Wanted: the cover over the nose half of a palm-sized toy quadcopter. It is what the buyer sees first, and it comes off for repairs. All positions are in mm from the craft's centre at floor level; the nose points to −y.

- Below it, the body's nose wall ends at z 27.6, and so do the side walls, at x ±18.3, as far back as y −10.1; behind that they end at z 30.2.
- Two hinge ears, 12.4 wide with round tips about (±26, −32.3), run inward and rearward at 29°, no higher than z 28.1. Fit closely round them.
- Two 1.4 x 5 screws come up through the hull at (±12.6, −31). Their towers end at z 27, with roofs 1.1 thick.
- A rear cover meets it on the centre line at y −12.1.
- Two light rods, 2.2 across with 2.8 shoulders, rise at x 0, y −23.4 and −16.4. The shoulders stop at z 32.6, and the tips show at z 35.
- Children drop it. 200,000 a year.

The cover must look clean and still close round two ears, so all fastening is from below. Two bosses, 3.2 mm across, stand on the screw towers. Their pilots of about 1.1 mm run 5.8 deep, and the screws reach 3.9 into them.

It is an ABS moulding with a 1.1 mm skin. The show face lies in the cavity and the core forms the inside. An arched centre panel, a step on each side and rounded shoulders stiffen the thin skin without ribs that could show through.

The skirts come down to z 20.4 behind the ears and are cut away round them, with 0.1 mm above their highest point and 0.2 to 0.4 at the sides. The edges of these reliefs lean by 3°, since the mould's halves shut on each other there and would scuff if they were upright.

Ahead of the ears the skirt ends at z 27.6, level with the nose wall's top; the nose wall closes the body there. A skirt down to z 20.4 would leave a prong just ahead of each ear, 1.1 thick, about 2.3 wide at its root and 7.2 long, and about 2 N outward on its tip would bring the ABS to its 40 MPa.

At each light rod a small seat meets the shoulder at z 32.6, and a 2.3 mm hole lets the tip through. The front edge stands 0.5 out over the nose.

The part in FreeCAD (millimetres):

```python
"""Front cover."""

import FreeCAD as App
import Part
from FreeCAD import Vector
from math import cos, hypot, radians, tan

HINGE_X, HINGE_Y = 26, 32.3
ARM_ANGLE = 29
WALL = 1.1
DRAFT = 1
SHUT_DRAFT = 3
PLAY = 0.1
PILOT = 1.1
BOSS = 3.2
HULL_Z = 15.6
NOSE_RIM_Z = 27.6
RIM_Z = 30.2
SIDE = 18.3
NOSE_TIP, NOSE = -49.2, [(11.4, -47.7), (20.2, -38.9)]
FRONT_ROWS = [(-51, 9.3, 28.5, 2.3, 0.85, 20.1, 26.8), (-41, 9.8, 31.8, 2.1, 0.75, 20.1, 29.9), (-31, 10.4, 33.4, 1.9, 0.7, 20.1, 31.4),
              (-20, 11, 34, 1.5, 0.6, 20.1, 32), (-8, 11.5, 34, 1.2, 0.6, 20.1, 32)]
CROWN_R, SHOULDER_FALL = 50, 2
SKIRT_X, SKIRT_Z, SKIRT_END, BROW = 21.5, 20.4, -15.3, 0.5  # BROW: how far the cover stands out over the nose
CROSS_SEAM_Y = -12.1
CROSS_SEAM_END = (16.6, -8.6)
DOT_Y, DOT_PITCH, DOT_D, DOT_TOP, DOT_SEAT_Z = -16.4, 7, 2.2, 35, 32.6
DOTS_Y = [DOT_Y + k * DOT_PITCH for k in (-1, 0, 1)]
TOWERS = [(12.6, -31), (12.6, 19.5)]
TOWER_Z = 27
EAR_R = 6.2
EAR_CAP_Z = 28.1
DOME_Z = 37


def both(points):
    """Points of the +x half, and their mirror images."""
    return [(side * x, y) for x, y in points for side in (1, -1)]


def outline(front, points, rear):
    """A symmetric plan through the points of its +x half; its ends cross the centre line at y = front and y = rear."""
    right = [Vector(x, y, 0) for x, y in points]
    left = [Vector(-x, y, 0) for x, y in reversed(points)]

    def end(start, tip, stop):
        if tip == start.y:
            return Part.LineSegment(start, stop).toShape()
        return Part.Arc(start, Vector(0, tip, 0), stop).toShape()

    return Part.Wire([end(left[-1], front, right[0])] + Part.makePolygon(right).Edges
                     + [end(right[-1], rear, left[0])] + Part.makePolygon(left).Edges)


def inset(wire, by):
    return wire.makeOffset2D(-by, 2) if by else wire


def prism(wire, z0, z1, draft=DRAFT, wall=0):
    """The plan, less a wall all round, at z0; drawn up or down to z1, and narrowing on the way."""
    start = inset(wire, wall).translated(Vector(0, 0, z0))
    end = inset(wire, wall + abs(z1 - z0) * tan(radians(draft))).translated(Vector(0, 0, z1))
    return Part.makeLoft([start, end], True, True)


def flared(wire, z0, z1, draft):
    """The plan at z0, widening on its way to z1."""
    return prism(wire, z1, z0, draft, -abs(z1 - z0) * tan(radians(draft)))


def post(d, x, y, z0, z1, draft=DRAFT):
    """A round boss or hole at x, y, d across at z1 and wider toward its root at z0."""
    height = abs(z1 - z0)
    return Part.makeCone(d / 2 + height * tan(radians(draft)), d / 2, height, Vector(x, y, z0), Vector(0, 0, z1 - z0))


def ear_relief(side):
    """The room for the front ear at x = side * HINGE_X: parallel-sided, and open past the skirt."""
    top = EAR_CAP_Z + PLAY
    sections = []
    for z in (HULL_Z, top):
        play = PLAY / 2 + (top - z) * tan(radians(SHUT_DRAFT))
        half = (EAR_R + play) / cos(radians(ARM_ANGLE))
        inner, outer = SIDE - play, HINGE_X + play
        points = [Vector(side * x, -HINGE_Y + (HINGE_X - x) * tan(radians(ARM_ANGLE)) + dy, z)
                  for x, dy in ((inner, -half), (outer, -half), (outer, half), (inner, half))]
        sections.append(Part.makePolygon(points + points[:1]))
    return Part.makeLoft(sections, True, True)


def crown(rows, half_width, foot, wall=0):
    """A cover's arched body: crowned centre panel, steps, side panels and rounded shoulders; with wall, the room in it."""
    sections = []
    for y, x, z, step, rise, edge_x, edge_z in rows:
        z, edge_z, width = z - wall * 1.05, edge_z - wall * 1.05, half_width - wall
        eave = (width - (edge_z - SHOULDER_FALL - foot) * tan(radians(DRAFT)), edge_z - SHOULDER_FALL + wall / 2)
        shoulder = (edge_x - wall / 2, edge_z + wall / 6)
        dx, dz = eave[0] - shoulder[0], eave[1] - shoulder[1]
        bulge = 0.27 * (1 - wall / 3) / hypot(dx, dz)
        middle = ((shoulder[0] + eave[0]) / 2 - dz * bulge, (shoulder[1] + eave[1]) / 2 + dx * bulge)
        half = [(x, z), (x + step, z + rise), shoulder, middle, eave, (width, foot)]
        right = [Vector(px, y, pz) for px, pz in half]
        left = [Vector(-px, y, pz) for px, pz in half]
        sections.append(Part.Wire(
            [Part.Arc(left[0], Vector(0, y, z + x * x / CROWN_R / 2), right[0]).toShape()]
            + Part.makePolygon(right[:3]).Edges
            + [Part.Arc(right[2], right[3], right[4]).toShape()]
            + Part.makePolygon([right[4], right[5], left[5], left[4]]).Edges
            + [Part.Arc(left[4], left[3], left[2]).toShape()]
            + Part.makePolygon([left[2], left[1], left[0]]).Edges))
    return Part.makeLoft(sections, True, False, False, 8)


def front_cover_plan():
    (x0, y0), (x1, y1), (seam_x, seam_y) = *NOSE, CROSS_SEAM_END
    wide = SKIRT_X + 3
    return outline(NOSE_TIP - BROW, [(x0 + BROW / 2, y0 - BROW), (wide, y0 - BROW + (wide - x0 - BROW / 2) * (y1 - y0) / (x1 - x0)),
                                     (wide, seam_y + (wide - seam_x) * (SKIRT_END - seam_y) / (SKIRT_X - seam_x)), CROSS_SEAM_END], CROSS_SEAM_Y)


def front_cover_body(wall=0):
    """The front cover's skin, or the room that a wall leaves in it."""
    body = crown(FRONT_ROWS, SKIRT_X, SKIRT_Z - 2, wall)
    return body.common(prism(front_cover_plan(), SKIRT_Z - wall, DOME_Z, wall=wall))


def front_cover_reliefs():
    """What lies under the front cover's rim: the nose wall, the shell's sides, and the ears. Their edges lean, as the mould shuts along them."""
    reliefs = [ear_relief(side) for side in (1, -1)]
    # The nose wall's relief runs out past the skirt, which would else leave a weak prong ahead of each ear
    for half, front, rear, top in ((SKIRT_X + PLAY, NOSE_TIP - 3, -HINGE_Y, NOSE_RIM_Z), (SIDE, SKIRT_END, 0, RIM_Z + PLAY)):
        reliefs.append(flared(outline(front, [(half, front), (half, rear)], rear), top, HULL_Z, SHUT_DRAFT))
    return reliefs


def cover_pilot(x, y):
    """Cores a cover's boss up to the wall"""
    return post(PILOT - 0.07, x, y, TOWER_Z, TOWER_Z + 5.8, 0.7)


def make_front_cover():
    # Screw bosses
    room = front_cover_body(WALL).cut([post(BOSS, x, y, DOME_Z, TOWER_Z) for x, y in both(TOWERS[:1])])
    cover = front_cover_body()
    for space in [room, *front_cover_reliefs()]:
        cover = cover.cut(space)
    # Pilot holes, and the light guide's seats
    cover = cover.cut([cover_pilot(x, y) for x, y in both(TOWERS[:1])])
    cover = cover.fuse([post(DOT_D + 2, 0, y, DOT_TOP - 0.4, DOT_SEAT_Z) for y in DOTS_Y[:2]]).removeSplitter()
    cover = cover.cut([Part.makeCylinder((DOT_D + PLAY) / 2, DOME_Z - DOT_SEAT_Z, Vector(0, y, DOT_SEAT_Z)) for y in DOTS_Y[:2]])
    return cover.removeSplitter()


result = make_front_cover()
Part.show(result)
```
